- The metal core of a hand knob that presses a sliding post against the back of its sleeve, to take out the play.
- Datum: the outer face of an M8 x 1.25 nut on the sleeve. The nut is 6.5 mm high.
- The post's face lies 8.4 to 9.4 mm inside the datum, depending on where the post floats.
- The plastic knob is moulded round this piece. Its hub is 17 mm in diameter and the whole knob 25 mm high; the hub's face must never reach the nut.
- Torque by hand: about 3 Nm, which presses with about 1.9 kN.
- Damp workshop, frequent use, 40,000 a year.

The thread has to reach a post up to 9.4 mm away and still leave the hub clear of the nut. A 14 mm thread does that with 4.6 mm to spare. Its tip has a 0.6 mm chamfer, which starts it in the nut.

Inside the knob the stud swells to a plain round head, 12 mm in diameter and 22.5 mm long. That leaves at least 2 mm of plastic round it in the hub. 3 Nm over the head's side is 3,000/(π × 12 × 22.5 × 6) = 0.6 MPa of shear, which a light knurl on that surface, not drawn, will hold. The step from 12 to 8 mm also gives the mould a shoulder to seal on.

Turning this from 12 mm bar would cut away over half the metal along the thread. Cold heading in C10C wastes almost none, and the thread is rolled. Bare, this steel would rust in a damp workshop and bind in the nut, so the stud is zinc plated before the knob is moulded round it.

CAD program (build123d, mm):

```python
"""Knob stud."""

from build123d import *

ON_BASE = (Align.CENTER, Align.CENTER, Align.MIN)
HANGING = (Align.CENTER, Align.CENTER, Align.MAX)
KNOB_STUD_L = 14
KNOB_HEAD_D = 12
KNOB_HEAD_L = 22.5


def stud(d, length, *steps):
    """The thread points to -z from the shoulder; the steps (diameter, length) rise from it."""
    with BuildPart() as pin:
        Cylinder(d / 2, length, align=HANGING)
        chamfer(pin.edges().sort_by(Axis.Z)[0], 0.6)
        for step_d, step_l in steps:
            with Locations(pin.faces().sort_by(Axis.Z)[-1]):
                Cylinder(step_d / 2, step_l, align=ON_BASE)
    return pin.part


result = stud(8, KNOB_STUD_L, (KNOB_HEAD_D, KNOB_HEAD_L))
```
